- This wheel takes the motor's first reduction in a small servo and passes the torque to a steel pinion fixed in its centre.
- Heights are from the gearbox floor.
- Driver: 9 teeth, module 0.3, 20°, shift +0.4, 9.0 mm away, teeth from −0.7 to 1.3 mm. Tooth play 0.024 mm, half from each gear.
- Centre pinion: toothed spigot 2.74 mm over its tips and 2.49 mm at its roots, entering from above.
- Below: a thrust face at 0.15 mm. Above: another wheel at 1.45 mm.
- It slides in sideways under a fixed overhang at 1.6 mm. Fixed walls stand 8.3 mm from its axis.
- Load: 5.8 N at the teeth, 0.04 N m, up to 2,420 rpm, greased.
- Quantity: 50,000 a year.

Only 1.3 mm of height is free, so this is a flat disc 0.9 mm thick. It leaves 0.35 mm to the wheel above and passes under the overhang.

The centre distance gives 51 teeth, with a shift of −0.4 to suit the pinion. The tip diameter is 15.66 mm, which leaves about 0.47 mm to the nearest wall.

Root stress is roughly 5.8 / (0.9 × 0.3 × 0.4) = 54 MPa. Aluminium 7075-T6 carries that easily at a third of the mass of brass. The blank is turned and reamed from bar, then hobbed.

The bore is plain, 2.7 mm. The hard tooth stubs of the spigot are 0.04 mm larger and bite into it, so no key is needed. A 0.15 mm lead-in on the upper side guides them.

CAD program (FreeCAD, mm):

```python
"""First wheel. The origin is the middle of its underside, 0.2 mm above the gearbox floor: 0.05 mm of play over the thrust face."""

import FreeCAD as App
import Part
from FreeCAD import Vector
from math import acos, cos, pi, radians, sin, tan

fine_lead_in = 0.15  # chamfer that finds a seat, on thin walls and pins
module, count, shift, pressure_angle = 0.3, 51, -0.4, 20  # first wheel teeth
backlash = 0.012  # comes off each tooth
broken = 0.1
first_face, first_bore = 0.9, 2.7

tip_d = module * (count + 2 + 2 * shift)
root_d = module * (count - 2.5 + 2 * shift)


def turned(profile):
    """Revolves a closed profile of (radius, height) points about Z."""
    points = [Vector(r, 0, z) for r, z in profile]
    section = Part.Face(Part.makePolygon(points + points[:1]))
    return section.revolve(Vector(0, 0, 0), Vector(0, 0, 1), 360)


def polar(r, angle, z):
    return Vector(r * cos(angle), r * sin(angle), z)


def half_tooth(r):
    """Half the angle that an involute tooth fills at the radius r."""
    pressure = radians(pressure_angle)
    roll = acos(min(module * count / 2 * cos(pressure) / r, 1))
    thickness = pi / 2 + 2 * shift * tan(pressure) - backlash / module
    return thickness / count + tan(pressure) - pressure - tan(roll) + roll


def toothed_prism(z_from, z_to):
    """The outline of an involute gear, extruded; one tooth points along +X."""
    root, out = root_d / 2, tip_d / 2 + 0.05 * module
    start = module * count / 2 * cos(radians(pressure_angle))  # base circle, outside the root
    middle = (start + out) / 2

    def flank(k, r, side):
        return polar(r, 2 * pi * k / count + side * half_tooth(r), z_from)

    edges = []
    for k in range(count):
        edges += [
            Part.LineSegment(flank(k, root, -1), flank(k, start, -1)).toShape(),
            Part.Arc(flank(k, start, -1), flank(k, middle, -1), flank(k, out, -1)).toShape(),
            Part.LineSegment(flank(k, out, -1), flank(k, out, 1)).toShape(),
            Part.Arc(flank(k, out, 1), flank(k, middle, 1), flank(k, start, 1)).toShape(),
            Part.LineSegment(flank(k, start, 1), flank(k, root, 1)).toShape(),
            Part.LineSegment(flank(k, root, 1), flank(k + 1, root, -1)).toShape(),
        ]
    return Part.Face(Part.Wire(edges)).extrude(Vector(0, 0, z_to - z_from))


def ring_profile(bore, outside, height, lead, edge=broken):
    """The bore has its lead-in at the top."""
    r, out, c = bore / 2, outside / 2, edge
    return [(r, 0), (out - c, 0), (out, c), (out, height - c), (out - c, height), (r + lead, height), (r, height - lead)]


wheel = turned(ring_profile(first_bore, tip_d, first_face, fine_lead_in))
wheel.rotate(Vector(0, 0, 0), Vector(0, 0, 1), 180 / count)  # puts the seam in a gap between teeth
wheel = wheel.common(toothed_prism(-1, first_face + 1))

result = wheel
Part.show(result)
```
